The arm on a hobby servo's shaft turns rotation into the push and pull of a control rod. Heights are from the shaft's end.
- Shaft: spline of 23 teeth, 5.8 mm over the tips and 5.2 mm at the roots, from −3.3 mm up to the end, the tips bevelled over the last 0.4 mm
- Retaining screw: 2.6 x 8 mm, head 6.3 mm across and 1.8 mm high, into an 8 mm deep pilot in the shaft
- The case's boss, 13 mm across, ends at −3.5 mm and must not be touched
- Rods hook into 1.5 mm holes, 7.5 and 10.8 mm from the axis
- Rod force at stall: 25 N at the outer hole, 36 N at the inner
- Builders fit it by hand and must be able to set a rod hole within 2° of any wanted angle
- Outdoor use; 60,000 a year

One arm on 23 teeth could only be set in steps of 15.7°. Six equal arms share no factor with 23, so there are 138 positions, 2.6° apart, and some hole always lies within 1.3° of the wanted angle.

PA6 is tough enough for knocks and gives a little on the spline. The socket is 0.02 mm tight all round, 0.04 mm on the diameter, for a snug push fit. About 2.3 mm of full tooth height carries 0.27 N m at 6 MPa.

The arms are 2.2 mm thick: 36 N on a 1.5 mm hole is 11 MPa. A thinner ring, 1.2 mm, ties their tips, and the gaps between are left open. The hub is 8.8 mm across, for 1.4 mm of wall round the socket, and ends 0.4 mm above the boss.

The screw's head sits in a 1.3 mm deep well and clamps a 1.1 mm floor onto the shaft's end. That leaves 6.9 mm of screw in the shaft.

The part in CadQuery (millimetres):

```python
"""Horn. z = 0 is its foot, and the shaft's end is at z = 3.1; SPLINE_TOP, HORN_TOP and HORN_FOOT count from the case's underside."""

import math
import cadquery as cq

LEAD_IN = 0.3
SPLINE_TEETH, SPLINE_D, SPLINE_ROOT, SPLINE_GRIP = 23, 5.8, 5.2, 0.02
SPLINE_TOP = 35.1
HORN_TOP = 37.5
HORN_FOOT = 32
ARMS, ARM_T, LOBE_R, ARM_ROOT_R = 6, 2.2, 1.9, 6.8
RING_R, RING_W, RING_T, LOBE_BLEND = 11.4, 1.5, 1.2, 2.5
LINK_RS, LINK_HOLE = (7.5, 10.8), 1.5
HORN_HUB_D, HORN_WELL_D, HORN_WELL = 8.8, 6.8, 1.3
HORN_HOLE = 2.8


def polar(r, degrees):
    return r * math.cos(math.radians(degrees)), r * math.sin(math.radians(degrees))


def lobe_arc(arm, spread):
    """Start, middle and end of the arc round an arm's tip, spread degrees to each side."""
    x, y = polar(LINK_RS[1], arm)
    return [(x + dx, y + dy) for dx, dy in (polar(LOBE_R, arm + a) for a in (-spread, 0, spread))]


def serration(grip=0.0):
    """The outline of the horn's spline; the socket is smaller by grip."""
    step = 360 / SPLINE_TEETH
    corners = ((SPLINE_D, -0.1), (SPLINE_D, 0.1), (SPLINE_ROOT, 0.42), (SPLINE_ROOT, 0.58))
    points = [polar(d / 2 - grip, (k + part) * step) for k in range(SPLINE_TEETH) for d, part in corners]
    return cq.Workplane("XY").polyline(points).close()


top, socket = HORN_TOP - HORN_FOOT, SPLINE_TOP - HORN_FOOT
half = 180 / ARMS

# A six-armed star, tied by a thinner ring; the gaps between them are the windows
star = cq.Workplane("XY", origin=(0, 0, top - ARM_T)).moveTo(*polar(ARM_ROOT_R, -half))
for k in range(ARMS):
    arm = 360 * k / ARMS
    lobe = lobe_arc(arm, 73)
    star = star.lineTo(*lobe[0]).threePointArc(lobe[1], lobe[2]).lineTo(*polar(ARM_ROOT_R, arm + half))
star = star.close().extrude(ARM_T)
star = (
    star.edges("|Z")
    .filter(lambda e: math.hypot(e.Center().x, e.Center().y) < ARM_ROOT_R + 0.1)
    .fillet(0.5)
)

# The blends touch the ring at blend_at and the lobe at lobe_at, in degrees from the arm
reach = RING_R + LOBE_BLEND
blend_at = math.degrees(
    math.acos((reach**2 + LINK_RS[1] ** 2 - (LOBE_R + LOBE_BLEND) ** 2) / (2 * reach * LINK_RS[1]))
)
blend_x, blend_y = polar(reach, blend_at)
lobe_at = math.degrees(math.atan2(blend_y, blend_x - LINK_RS[1]))

ring = cq.Workplane("XY", origin=(0, 0, top - RING_T)).moveTo(*polar(RING_R, blend_at - 2 * half))
for k in range(ARMS):
    arm = 360 * k / ARMS
    lobe = lobe_arc(arm, lobe_at)
    ring = (
        ring.threePointArc(polar(RING_R, arm - half), polar(RING_R, arm - blend_at))
        .tangentArcPoint(lobe[0], relative=False)
        .threePointArc(lobe[1], lobe[2])
        .tangentArcPoint(polar(RING_R, arm + blend_at), relative=False)
    )
ring = ring.close().moveTo(0, 0).circle(RING_R - RING_W).extrude(RING_T)

hub = cq.Solid.makeCone(HORN_HUB_D / 2 - 0.1, HORN_HUB_D / 2, top - ARM_T)
horn = (
    star.union(ring)
    .union(hub)
    .edges(cq.selectors.NearestToPointSelector((0, 0, top - ARM_T)))
    .fillet(0.5)
)

# Linkage holes, and the well for the screw's head
for r in LINK_RS:
    horn = horn.cut(cq.Workplane("XY").polarArray(r, 0, 360, ARMS).circle(LINK_HOLE / 2).extrude(top))
horn = (
    horn.copyWorkplane(cq.Workplane("XY", origin=(0, 0, top)))
    .cboreHole(HORN_HOLE, HORN_WELL_D, HORN_WELL)
    .edges(cq.selectors.NearestToPointSelector((0, 0, top)))
    .chamfer(0.5)
)

# Splined socket, a snug push fit, with its lead-in
horn = horn.cut(serration(SPLINE_GRIP).extrude(socket))
horn = horn.cut(cq.Solid.makeCone(SPLINE_D / 2 + 0.15, SPLINE_ROOT / 2 - 0.05, LEAD_IN + 0.1))

result = horn
```
